On a robot welding fixture, one part supports and guides the square-cut end of a steel tube, 60 mm wide and 40 mm high. Take as datum the corner of the space the tube needs, which already includes 1 mm of clearance. The tube lies from x = −61 to −1 and runs away in +y, its underside 20 mm above the fixture plate. Other locators fix its exact position. It is lowered from above by hand, and a clamp presses down with up to 390 N. The plate has M6 threads at (−40, −24) and (0, −24). Spatter lands here, and welding current may leave through the seat. Needed: 100 a year.

The part needs a seat and two guiding walls in exact relation, so I mill it from one block of C45, which resists wear from tubes dropped in by hand.

The seat is 20 mm up. The walls rise to 45 mm and cover 25 mm of the tube's 40, which leaves its upper edges open to the torch. The side wall is 20 mm thick and the end wall 12 mm. Their tops have 3 mm chamfers at 45 degrees, three times the clearance, so a tube lowered slightly off still slides in. An 11 mm round relief in the corner takes the tube's sharp edge and any burr, and lets the cutter run out.

Behind the end wall a 12 mm thick foot takes both M6 screws, outside the tube's path. The block can be changed without touching its neighbours.

CAD program (FreeCAD, mm):

```python
"""End locator."""

import FreeCAD as App
import Part
from FreeCAD import Vector

Z = Vector(0, 0, 1)
CLEAR = {3: 3.4, 4: 4.5, 5: 5.5, 6: 6.6, 8: 9, 10: 11, 12: 13.5, 16: 18, 20: 22}

WORK_Z = 20
LOCATOR_H, LOCATOR_FOOT, NEST_RELIEF = 45, 12, 11
LOCATOR_LEAD = 3
END_HOLES = [(-40, -24), (0, -24)]


def block(x0, x1, y0, y1, z0, z1):
    return Part.makeBox(x1 - x0, y1 - y0, z1 - z0, Vector(x0, y0, z0))


def through(d, points, height):
    return [Part.makeCylinder(d / 2, height + 2, Vector(x, y, -1)) for x, y in points]


def lead_in(start, end, top):
    """Chamfers the top of a wall that stands to the right of the line."""
    corner = Vector(*start, top)
    run = Vector(*end, top) - corner
    right = run.cross(Z).normalize()
    profile = Part.makePolygon([
        corner,
        corner + right * LOCATOR_LEAD,
        corner - Z * LOCATOR_LEAD,
        corner,
    ])
    return Part.Face(profile).extrude(run)


def nest(corner, z0, z1):
    """The room for a corner of the work, with a relief for its edge."""
    x, y = corner
    room = block(x - 90, x, y, y + 50, z0, z1)
    relief = Part.makeCylinder(NEST_RELIEF / 2, z1 - z0, Vector(x, y, z0))
    return room.fuse(relief)


END_WALLS = [(-70, 0), (0, 0), (0, 38)]

locator = block(-60, 20, -36, 26, 0, LOCATOR_H)
locator = locator.cut(block(-60, 20, -36, -12, LOCATOR_FOOT, LOCATOR_H))
locator = locator.cut(nest((0, 0), WORK_Z, LOCATOR_H))
for start, end in zip(END_WALLS, END_WALLS[1:]):
    locator = locator.cut(lead_in(start, end, LOCATOR_H))
for hole in through(CLEAR[6], END_HOLES, LOCATOR_H):
    locator = locator.cut(hole)

result = locator.removeSplitter()
Part.show(result)
```
